A copper fork grips the 6 mm blade of a 400 A fuse. Warm copper slowly loses its spring force, so a separate part must keep the two jaws pressed on the blade. Sizes are from the fork's middle plane and forward from its underside, with the blade in.

- Fork's outside: a flat underside, corners of 6 mm radius and upright flanks at ±21 mm up to 13 mm. The arms then lean inward at 45°.
- Jaws: flat outer faces at ±6 mm, from 31.7 to 38.9 mm.
- Force: up to 125 N on each jaw.
- Room: the fork rests on two ledges 14.6 mm apart, with 5 mm of depth between them behind the fork, but only 2.1 mm over a boss of the housing that reaches 5 mm in from one ledge.
- Current: it must not depend on this part.
- Quantity: 120,000 a year.

I wrap one strip round the back of the fork, so that the forces on the two jaws balance within it and none reaches the housing. It is spring steel, which holds its force at temperatures where copper relaxes, and the copper remains the current's path.

The strip is 14 mm wide, to pass between the ledges, and 1.5 mm thick. Its back reaches 1.7 mm behind the fork's underside, which leaves 0.4 mm over the boss. If it supplied all 125 N, the bend at its back would see 125 × 35.7 / (14 × 1.5² / 6) = 850 MPa, which hard spring strip bears. At 1 mm thick it would be 1,900 MPa.

The lower bends have a 6.2 mm inner radius, which clears the fork's corners by 0.2 mm and suits hard strip. The tips touch the jaws 34.7 mm forward, near the middle of their flats. Their faces curve away at 7.5 mm radius, so no edge digs into the copper as the jaws spread.

The strip is sheared and wrapped over a mandrel, tighter than it sits, then coated with zinc flake.

The model, in build123d:

```python
"""Contact spring. z = 0 is the strip's back, 1.7 mm behind the fork's underside; x = 0 is the fork's middle plane; y counts from the fuse's middle."""

from math import cos, radians, sin
from build123d import *

BLADE_T = 6
COPPER = 3
TAIL_HALF = 15
SHORT = 7
SPRING_T = 1.5
SPRING_Y = (52, 66)
SPRING_R = 6.2
TIP_R = 6
SPRING_LEAN = 43
SPRING_FLARE = 25
LEG = (TAIL_HALF - BLADE_T / 2 - COPPER - TIP_R - SPRING_T + (SPRING_R + TIP_R + SPRING_T) * cos(radians(SPRING_LEAN))) / sin(radians(SPRING_LEAN))
SPRING_RUN = [TAIL_HALF, (90, SPRING_R), SHORT, (SPRING_LEAN, SPRING_R), LEG, (-SPRING_LEAN - SPRING_FLARE, TIP_R), 1.8]


def strip(runs, t, ys):
    """A bent strip that lies on z = 0, with one run toward +x and one toward -x."""
    with BuildSketch(Plane.XZ.offset(-ys[1])) as section:
        for side, run in zip((1, -1), runs):
            with BuildLine():
                last = Line((0, t / 2), (side * run[0], t / 2))
                for (angle, r), length in zip(run[1::2], run[2::2]):
                    last = JernArc(last @ 1, last % 1, r + t / 2, side * angle)
                    last = Line(last @ 1, last @ 1 + (last % 1) * length)
            trace(line_width=t)
    extrude(section.sketch, ys[1] - ys[0], dir=(0, -1, 0))


with BuildPart() as spring:
    strip([SPRING_RUN] * 2, SPRING_T, SPRING_Y)  # omega spring, its ends seated in the fork's waist

result = spring.part
```
